On top of a pool cleaner's dome, a turret must give the pump's water two opposed ways out, toward +Y and -Y, and carry the diverter that chooses between them; all sizes are from the pool floor and the pump's vertical axis. The dome offers four screw posts at radius 66 on the diagonals, faces at height 133.5, for 3.5 mm screws from below, two of them with 7.3 mm sockets 2 mm high; the turret's foot stands inside the dome's pan, whose wall is at radius 80 and whose vents at ±Y rise to 126, while the crown outside the pan reaches 128.5; the diverter has a hub from 161 to 166 with a 7.4 mm bore, held from beneath by an 11 mm washer and a 3.5 mm screw, and a 21 by 24 mm nozzle sweeping at radius 60.5, heights 139 to 163. Flaps 34 mm wide and 37 mm long hang on 2 mm pins at Y ±78.8, height 171.3, sloping 16.5 degrees outward, and the fin's 8 mm shafts at height 118 push up with as much as 65 N each near X ±78; 50,000 a year, in chlorinated water.

ABS is stiff enough for 65 N at each shaft and takes thread-forming screws, so the turret is one injection moulding with 2.5 mm walls. Beside and above the outlets it is some 5 mm thick, which sets the cooling time and may leave sink marks. Slides form the two outlets, and core pins along X form the hinge holes.

Each outlet is about 30 mm wide and runs from 137 to 166 mm, a little larger than the nozzle all round, with an upright divider about 2 mm thick. Its inner end stops some 2 mm short of the nozzle's sweep. Outside, a sloping frame gives the flap its seat, and lugs on top hold the hinge pins.

A 7 mm boss on the axis ends at 161 mm, where the washer closes it. Four ribs end at 166.4 mm, so the diverter has 0.4 mm of end float that depends on two short sizes only. Four more bosses meet the dome's posts, and two of them enter the sockets as dowels. A notched tab at each side of the foot sits 0.2 mm over the fin's shaft and holds it down when the machine is lifted.

CAD program (FreeCAD, mm):

```python
"""Turret."""

import math
import FreeCAD as App
import Part
from FreeCAD import Vector

WALL = 2.5
DRAFT = 1
RIB_DRAFT = 0.6
PLAY = 0.2  # a side, in wet plain bearings
BIG_PILOT = 2.8
BIG_BOSS = 7
POST_AT = 66
POST_Z = 133.5
DOWEL_H = 2
TURRET_FLANK = [(79.6, 127.5), (73.8, 146), (71.3, 166.5)]
TURRET_EDGE, TURRET_Z = (68.5, 169.8), 179
FOOT_R, FOOT_Z = TURRET_FLANK[0]
HINGE_Y, HINGE_Z, FLAP_SLOPE = 78.8, 171.3, 16.5
FLAP_W, FLAP_L, FLAP_T, FLAP_FACE = 34, 37.2, 2, 2.6
FLAP_PIN_D = 2
FRAME_W, ROOF_Z = 40, 168.4
JET_W, JET_LOW, JET_HIGH, JET_IN_R, DIVIDER_T = 30, 137, 166.4, 62.3, 1.6
PIVOT_Z = 118
PIVOT_D = 8
SHROUD_TOP = 166
SPINDLE_Z, HUB_D, SHROUD_FLOAT = 161, 11.4, 0.4  # the diverter hangs on a boss of the turret, between a washer and four ribs
ORIGIN, UP = Vector(0, 0, 0), Vector(0, 0, 1)
ALONG_Y = App.Placement(ORIGIN, App.Rotation(Vector(-1, 0, 0), Vector(0, 0, 1), Vector(0, 1, 0)))


def polar(radius, angle):
    return radius * math.cos(math.radians(angle)), radius * math.sin(math.radians(angle))


def lean(height, angle=DRAFT):
    return height * math.tan(math.radians(angle))


def block(u0, u1, v0, v1, start, end, in_u, in_v):
    """A block from start to end along Z, whose sides come in by in_u and in_v on the way."""
    low = (u0, u1, v0, v1)
    high = (u0 + in_u, u1 - in_u, v0 + in_v, v1 - in_v)
    if end < start:
        low, high = high, low
    wedge = Part.makeWedge(low[2], min(start, end), low[0], high[0], high[2],
                           low[3], max(start, end), low[1], high[1], high[3])
    return wedge.rotated(ORIGIN, Vector(1, 1, 1), 120)  # its Y becomes Z


def drafted(patch, start, end, angle=DRAFT, plane=App.Placement(), radius=0):
    """The patch drawn from start to end along the plane's normal, narrowing on its way."""
    u0, u1, v0, v1 = patch
    inset = lean(abs(end - start), angle)
    if radius:
        a0, a1, b0, b1 = u0 + radius, u1 - radius, v0 + radius, v1 - radius
        low, high = (radius, radius - inset) if end > start else (radius - inset, radius)
        parts = [block(a0, a1, v0, v1, start, end, 0, inset)]
        for i, (u, v) in enumerate([(a1, b1), (a0, b1), (a0, b0), (a1, b0)]):
            base = Vector(u, v, min(start, end))
            corner = Part.makeCone(low, high, abs(end - start), base, UP, 90)
            parts.append(corner.rotated(base, UP, 90 * i))
        body = block(u0, u1, b0, b1, start, end, inset, 0).multiFuse(parts).removeSplitter()
    else:
        body = block(u0, u1, v0, v1, start, end, inset, inset)
    return body.transformed(plane.toMatrix())


def prism(*corners):
    """A polygon of Y and Z, drawn across the outlet."""
    points = [Vector(-30, y, z) for y, z in corners]
    return Part.Face(Part.makePolygon(points + points[:1])).extrude(Vector(60, 0, 0))


def pin(d, start, end, angle, at=(0, 0)):
    """A round pin or boss, d across at start; a positive angle narrows it toward end."""
    low, high = d / 2, d / 2 - lean(abs(end - start), angle)
    if end < start:
        low, high = high, low
    return Part.makeCone(low, high, abs(end - start), Vector(at[0], at[1], min(start, end)))


def pilot(d, mouth, end, at=(0, 0)):
    """The cored hole for a tapping screw."""
    return pin(d + 0.1, mouth, end, RIB_DRAFT, at)


def around(shape, count, first=0):
    """Copies of the shape, evenly turned about Z."""
    return [shape.rotated(ORIGIN, UP, first + i * 360 / count) for i in range(count)]


def turret_body(inset=0):
    """The turret's hollow flank and shallow crown, that far under its skin."""
    flank = [Vector(r - inset, 0, z - inset * drop) for (r, z), drop in zip(TURRET_FLANK, (0.05, 0.2, 0.3))]
    edge = Vector(TURRET_EDGE[0] - 0.4 * inset, 0, TURRET_EDGE[1] - 0.95 * inset)
    top = Vector(0, 0, TURRET_Z - inset)
    radius = 2.5 - inset / 2
    along = (edge - flank[2]).normalize()
    inward = Vector(-along.z, 0, along.x)

    def rounding(corner, centre, arc_r, reach):
        """Where the rounding leaves the bevel, its middle, and where it meets the arc."""
        offset = corner + inward * radius - centre
        middle = offset.dot(along)
        root = math.sqrt(middle ** 2 - offset.dot(offset) + reach ** 2)
        pivot = centre + offset + along * min(-middle - root, -middle + root, key=abs)
        on_bevel = pivot - inward * radius
        on_arc = centre + (pivot - centre) * (arc_r / reach)
        return on_bevel, pivot + ((on_bevel + on_arc) * 0.5 - pivot).normalize() * radius, on_arc

    circle = Part.Arc(*flank).toShape().Curve
    drop = top.z - edge.z
    crown_r = (edge.x ** 2 + drop ** 2) / (2 * drop)
    crown_centre = top - Vector(0, 0, crown_r)
    bevel_low, low_middle, flank_end = rounding(flank[2], circle.Center, circle.Radius, circle.Radius + radius)
    bevel_high, high_middle, crown_end = rounding(edge, crown_centre, crown_r, crown_r - radius)
    crown_middle = crown_centre + ((crown_end + top) * 0.5 - crown_centre).normalize() * crown_r
    foot = Vector(0, 0, flank[0].z)
    section = [
        Part.Arc(flank[0], flank[1], flank_end),
        Part.Arc(flank_end, low_middle, bevel_low),
        Part.LineSegment(bevel_low, bevel_high),
        Part.Arc(bevel_high, high_middle, crown_end),
        Part.Arc(crown_end, crown_middle, top),
        Part.LineSegment(top, foot),
        Part.LineSegment(foot, flank[0]),
    ]
    return Part.Face(Part.Wire([curve.toShape() for curve in section])).revolve(ORIGIN, UP, 360)


def on_flap(out, down):
    """Y and Z of a point that lies so far out from the jet flap's hinge and so far down its slope."""
    c, s = polar(1, FLAP_SLOPE)
    return HINGE_Y + out * c + down * s, HINGE_Z + out * s - down * c


def jet_bores():
    return [drafted((*sorted((side * DIVIDER_T / 2, side * JET_W / 2)), JET_LOW, JET_HIGH), 94, JET_IN_R - 4, RIB_DRAFT, ALONG_Y, 1) for side in (1, -1)]


def jet_frame():
    """The sloping frame of one outlet: cheeks with lugs, the flap's seat and a sill."""
    seat, face, gap = FLAP_FACE - FLAP_T, FLAP_FACE - 0.1, FLAP_W / 2 + 0.3
    ledge, sill = on_flap(seat, FLAP_L + 1), on_flap(face, FLAP_L + 3.2)
    c, s = polar(1, FLAP_SLOPE)
    slope = App.Placement(Vector(0, HINGE_Y, HINGE_Z), App.Rotation(Vector(-1, 0, 0), Vector(0, -s, c), Vector(0, c, s)))
    brow, lug = on_flap(face, -3), on_flap(-2.4, -3.4)
    frame = prism((60, FOOT_Z + 1), (75, FOOT_Z + 1), sill, brow, lug, (70.5, ROOF_Z), (60, ROOF_Z))
    for corner, radius in ((sill, 0.6), (brow, 2.4), (lug, 2)):
        middle = Vector(0, *corner)
        frame = frame.makeFillet(radius, [e for e in frame.Edges if e.CenterOfMass.distanceToPoint(middle) < 0.01])
    frame = frame.common(drafted((-FRAME_W / 2 - 1, FRAME_W / 2 + 1, -60, 20), -26, 5, 2 * DRAFT, slope))
    roof_end = (HINGE_Z + seat * s - ROOF_Z) / c
    bed = prism((59, ROOF_Z), on_flap(seat, roof_end), ledge, (100, ledge[1]), (100, 185), (59, 185))
    frame = frame.cut(bed.common(drafted((-gap - 0.35, gap + 0.35, -60, 30), 10, -26, 2 * DRAFT, slope)))
    frame = frame.cut(drafted((-gap, gap, 120, sill[1] - 0.1), 95, 59, DRAFT, ALONG_Y))
    frame = frame.cut(Part.makeCylinder(FLAP_PIN_D / 2 + PLAY, 60, Vector(-30, HINGE_Y, HINGE_Z), Vector(1, 0, 0)))
    return frame.removeSplitter()


def make_turret():
    inside = turret_body(WALL / 2)
    turret = turret_body().fuse(around(jet_frame(), 2)).removeSplitter()
    turret = turret.cut(turret_body(WALL)).removeSplitter()

    stub = drafted((-JET_W / 2 - WALL, JET_W / 2 + WALL, 50, 80), TURRET_Z, JET_LOW - WALL + 0.3, RIB_DRAFT)
    stub = stub.cut(pin(2 * JET_IN_R, TURRET_Z, FOOT_Z, -RIB_DRAFT)).common(inside)
    turret = turret.fuse(around(stub, 2)).removeSplitter()
    for bore in jet_bores():
        turret = turret.cut(around(bore, 2)).removeSplitter()
    tab = drafted((FOOT_R - WALL - 0.2, FOOT_R + 1, -7, 7), FOOT_Z, PIVOT_Z + 1.5, RIB_DRAFT)  # it holds the fin's pivot down
    tab = tab.common(pin(2 * FOOT_R, FOOT_Z, PIVOT_Z, RIB_DRAFT))
    tab = tab.cut(Part.makeCylinder(PIVOT_D / 2 + PLAY, 15, Vector(70, 0, PIVOT_Z), Vector(1, 0, 0)))
    turret = turret.fuse(around(tab, 2)).removeSplitter()

    boss = pin(BIG_BOSS, POST_Z, TURRET_Z, -RIB_DRAFT, (POST_AT, 0))
    boss = boss.fuse(drafted((POST_AT, 80, -1.6, 1.6), TURRET_Z, POST_Z + DOWEL_H + 1, RIB_DRAFT)).removeSplitter()
    turret = turret.fuse(around(boss.common(inside), 4, 45)).removeSplitter()
    turret = turret.cut(around(pilot(BIG_PILOT, POST_Z, TURRET_FLANK[2][1] - 1.5, (POST_AT, 0)), 4, 45)).removeSplitter()

    spindle = pin(BIG_BOSS, SPINDLE_Z, TURRET_Z - 1, -RIB_DRAFT)  # the diverter's spindle
    turret = turret.fuse(spindle.rotated(ORIGIN, UP, 45)).removeSplitter()
    rib = drafted((BIG_BOSS / 2 - 1, HUB_D / 2, -0.7, 0.7), SHROUD_TOP + SHROUD_FLOAT, TURRET_Z - 1, -RIB_DRAFT)
    turret = turret.fuse(around(rib, 4)).removeSplitter()
    return turret.cut(pilot(BIG_PILOT, SPINDLE_Z, TURRET_Z - WALL - 0.2)).removeSplitter()


result = make_turret()
Part.show(result)
```
